The motor electronics of a water cannon ride on its turning head, in falling spray. Design the body of their enclosure, without its lid and sealing rim, which will follow your outline. 40 a year; IP65.

The back lies on a flat upright bracket with M4 threads at x -45 and +80, 57 mm above and below the datum, which is the middle of the box. Inside goes a 150 x 84 mm circuit board, centred on the datum, on six press-in posts for 4.2 mm holes at x 0 and ±70, 37 mm above and below.

The cables enter through six glands, four M16 and two M12; their nuts are up to 22 mm across corners. Water must not run along a cable into the box. A 290 g video transmitter hangs on the right side, on M4 screws 34 mm above and 46 below the datum.

For IP65 the body should have no open seams, yet 40 a year don't pay for a mould. I cut it from 2 mm 5052-H32 sheet, fold up four walls and weld the corners shut; this alloy does both well. It is painted after welding.

The outside is 194 x 150 mm and 60 deep. That leaves 20 mm beside the board and 31 mm above and below it, where the cables turn toward their plugs.

All six glands sit in the bottom wall, so water drips off the cables before it reaches them. The holes are 16.3 and 12.3 mm, in two staggered rows about 20 and 45 mm from the back. The outer row's nuts still end below the wall's edge.

The back has four 4.5 mm holes for the bracket's screws and six of 4.2 mm for the posts. Two more 4.5 mm holes in the right wall take the transmitter's screws from inside. All twelve go right through the sheet, and left bare they would let spray in and miss IP65. So I set the screws, under their heads, and the posts in sealant, and a post whose bore runs right through is plugged with it from behind before the box goes onto the bracket. A screw that is taken out later needs fresh sealant.

The part in OpenSCAD (millimetres):

```openscad
// Control box. Its floor lies on the bracket, and z points to the lid.

$fn = 96;

CLEAR_4 = 4.5;
SIDES = [-1, 1];  // left, right
POST_D = 4.2;
THIN_T = 2;
MONITOR_BOARD = [150, 84];
BOARD_EDGE = 5;
PAN_Y = 630;
BOSS_Y = -58;
BRACKET_T = 5;
BRACKET_Y = PAN_Y + BOSS_Y - BRACKET_T;
BOX = [194, 150, 60];
BOX_Z = 546;
BOX_SCREWS = [for (u = [-45, 80], v = [-57, 57]) [u, v]];
BOX_GLANDS = [
    [-70, 522],  // tilt motor
    [-42, 545],  // sensors
    [42, 522],   // trunk
    [78, 545],   // sender
];
SMALL_GLANDS = [
    [-63, 548],  // actuator
    [52, 547],   // pan motor
];
SENDER_Y = 530;
SENDER_SCREWS = [500, 580];

width = BOX[0];
height = BOX[1];
depth = BOX[2];
t = THIN_T;
bend = 2 * THIN_T;
eps = 0.01;

// A rectangle that stands on y = 0, its lower corners rounded.
module trough(span, r) {
    hull() {
        for (s = SIDES)
            translate([s * (span / 2 - r), r]) circle(r);
        translate([-span / 2, r]) square([span, depth - r]);
    }
}

// Section of a bent sheet: the floor and two walls.
module folded(span) {
    difference() {
        trough(span, bend);
        translate([0, t]) trough(span - 2 * t, bend - t);
    }
}

// A block about its centre.
module block(centre, size) {
    translate(centre) cube(size, center = true);
}

// Bores through a sheet that lies on z = 0.
module drill(points, d) {
    for (p = points)
        translate([p[0], p[1], -eps]) cylinder(d = d, h = t + 2 * eps);
}

function board_holes(size) =
    [for (u = [-1, 0, 1], v = SIDES) [u * (size[0] / 2 - BOARD_EDGE), v * (size[1] / 2 - BOARD_EDGE)]];

difference() {
    union() {
        rotate([90, 0, 0])
            linear_extrude(height = height - 2 * (bend + 1), center = true) folded(width);
        rotate([90, 0, 90])
            linear_extrude(height = width - 2 * (bend + 1), center = true) folded(height);
        for (s = SIDES) {  // the walls reach on to the corners, which are welded shut
            block([s * (width - t) / 2, 0, (depth + bend + 1) / 2], [t, height - 2 * t - 0.4, depth - bend - 1]);
            block([0, s * (height - t) / 2, (depth + bend + 1) / 2], [width - 2 * t - 0.4, t, depth - bend - 1]);
        }
    }
    drill(BOX_SCREWS, CLEAR_4);  // these screws and the transmitter's get sealant under their heads
    drill(board_holes(MONITOR_BOARD), POST_D);  // the posts are set in sealant, and through bores plugged with it
    translate([0, t - height / 2, 0]) rotate([90, 0, 0]) {
        drill([for (g = BOX_GLANDS) [g[0], BRACKET_Y - g[1]]], 16.3);
        drill([for (g = SMALL_GLANDS) [g[0], BRACKET_Y - g[1]]], 12.3);
    }
    translate([width / 2 - t, 0, 0]) rotate([90, 0, 90])
        drill([for (z = SENDER_SCREWS) [z - BOX_Z, BRACKET_Y - SENDER_Y]], CLEAR_4);
}
```
